In this housing a PTFE plug turns to meter solvent from a column into test tubes 13 mm inside, which slip at least 20 mm over the outlet. Measured from where the plug's level axis crosses the column's vertical one: the plug's 1:5 cone is 11.9 mm in diameter there and reaches 11.5 mm each way, with a 2 mm cross hole; a 14.5 mm washer bears on the housing 14.5 mm out on the cone's small side, drawing the plug in with 45 N; a borosilicate throat, 10 mm outside and 5 mm inside, ends 15 mm above; and the plug's handle sweeps a 21.5 mm radius beyond the wide end. Turning may take up to 0.25 N·m, no grease is allowed, and 3,000 are made a year.

Without grease, the seal depends on soft PTFE lying on smooth glass. The body is borosilicate 3.3, tooled over a mandrel with throat and tip sealed on; seat and washer face are ground, lapped and polished after fusing and annealing.

The seat outruns the cone by 1 mm at the wide end and 2.7 mm at the small end, so neither end's edge bears on the cone and wear can be taken up. The wall is 3 mm, with a bead at each end against splitting. The 2.5 mm ports open to about 3 mm at the seat, so no sharp edge scrapes the plug.

Throat and tip flare into the barrel, with 0.8 mm fillets at the seals. The tip is 9 mm outside, 2 mm clear all round in the test tube, and ends 54 mm below the axis, so a tube 20 mm over it stays 12 mm under the handle. A 35° slant sheds drops from one point.

The model, in build123d:

```python
"""Stopcock barrel."""

from math import radians, tan
from build123d import *

COCK_Z = 54
THROAT_Z = 69
LEAD_IN = 0.5
TUBE_WALL = 2.5
EASE_R = 20
SEAT_D, SEAT_TAPER = 14.5, 1 / 5
SMALL_X, WIDE_X, BARREL_WALL = -14.5, 13, 3
BEAD_X, BEAD_H, BEAD_R = 11.5, 1.5, 1.2
STEM_D, PORT_D, PORT_L, SEAL_R = 10, 2.5, 9, 0.8
PORT_FLARE, PORT_SINK = 30, 0.5  # the ports open toward the seat, so no sharp edge meets the plug
EDGE = 0.3  # chamfer in the barrel's small end
ROOT_D, ROOT_L = 14.5, 12  # throat and tip flare into the barrel; measured at and from the plug's axis
TIP_D, TIP_BORE, TIP_FUNNEL, TIP_SLANT, POLISH_R = 9, 6, 21, 35, 0.4
TIP_L = COCK_Z + POLISH_R


def seat_r(x):
    """Radius of the 1:5 taper that plug and barrel share."""
    return (SEAT_D - (WIDE_X - x) * SEAT_TAPER) / 2


def barrel_r(x):
    return seat_r(x) + BARREL_WALL


SMALL_BEAD, WIDE_BEAD = barrel_r(-BEAD_X) + BEAD_H, barrel_r(BEAD_X) + BEAD_H
BARREL_IN = [(seat_r(SMALL_X) + EDGE, SMALL_X), *[(seat_r(x), x) for x in (SMALL_X + EDGE, WIDE_X - LEAD_IN)],
             (SEAT_D / 2 + LEAD_IN, WIDE_X)]
BARREL_OUT = [BARREL_IN[0], (barrel_r(SMALL_X), SMALL_X, POLISH_R), (barrel_r(-BEAD_X - 2), -BEAD_X - 2, SEAL_R),
              (SMALL_BEAD, -BEAD_X - 1, BEAD_R), (SMALL_BEAD, -BEAD_X + 1, BEAD_R), (barrel_r(-BEAD_X + 2), -BEAD_X + 2, SEAL_R),
              (barrel_r(BEAD_X - 2.5), BEAD_X - 2.5, SEAL_R), (WIDE_BEAD, BEAD_X - 1.5, BEAD_R), (WIDE_BEAD, WIDE_X, BEAD_H),
              BARREL_IN[-1]]
ROOT = [(ROOT_D / 2, 0), (STEM_D / 2, ROOT_L, EASE_R)]
PORT_Z = seat_r(0) + PORT_SINK
PORT = [(PORT_D / 2 + 2 * tan(radians(PORT_FLARE)), PORT_Z - 2), (PORT_D / 2, PORT_Z, SEAL_R), (PORT_D / 2, PORT_L, EASE_R)]
THROAT_OUT = [*ROOT, (STEM_D / 2, THROAT_Z - COCK_Z)]
THROAT_IN = [*PORT, (STEM_D / 2 - TUBE_WALL, THROAT_Z - COCK_Z)]
TIP_OUT = [*ROOT, (TIP_D / 2, TIP_FUNNEL, EASE_R), (TIP_D / 2, TIP_L)]
TIP_IN = [*PORT, (TIP_BORE / 2, TIP_FUNNEL, EASE_R), (TIP_BORE / 2, TIP_L)]
UP, DOWN, ACROSS = Plane.XZ, Plane.XZ.reverse(), Plane.ZX


def half_section(profile, plane):
    """The face between a profile and its axis."""
    points = [(0, profile[0][1]), *profile, (0, profile[-1][1])]
    with BuildSketch() as half:
        with BuildLine():
            for a, b in zip(points, points[1:] + points[:1]):
                if len(b) == 4:
                    ThreePointArc(a[:2], b[2:], b[:2])
                else:
                    Line(a[:2], b[:2])
        make_face()
        for r, z, radius in (p for p in profile if len(p) == 3):
            fillet(half.vertices().sort_by_distance((r, z, 0))[0], radius)
    return plane * half.sketch


with BuildPart() as barrel:
    revolve(half_section(BARREL_OUT, ACROSS), Axis.X)
    # Throat and drip tip, sealed on
    revolve(half_section(THROAT_OUT, UP), Axis.Z)
    revolve(half_section(TIP_OUT, DOWN), Axis.Z)
    fillet(barrel.edges().filter_by(GeomType.BSPLINE), SEAL_R)
    # Seat and ports
    revolve(half_section(BARREL_IN, ACROSS), Axis.X, mode=Mode.SUBTRACT)
    revolve(half_section(THROAT_IN, UP), Axis.Z, mode=Mode.SUBTRACT)
    revolve(half_section(TIP_IN, DOWN), Axis.Z, mode=Mode.SUBTRACT)
    # The slant sheds each drop from one point; its edges are fire-polished
    slant = Plane((-TIP_D / 2, 0, -TIP_L)).rotated((0, -TIP_SLANT, 0))
    split(bisect_by=slant)
    fillet(barrel.faces().filter_by(slant).edges(), POLISH_R)

result = barrel.part
```
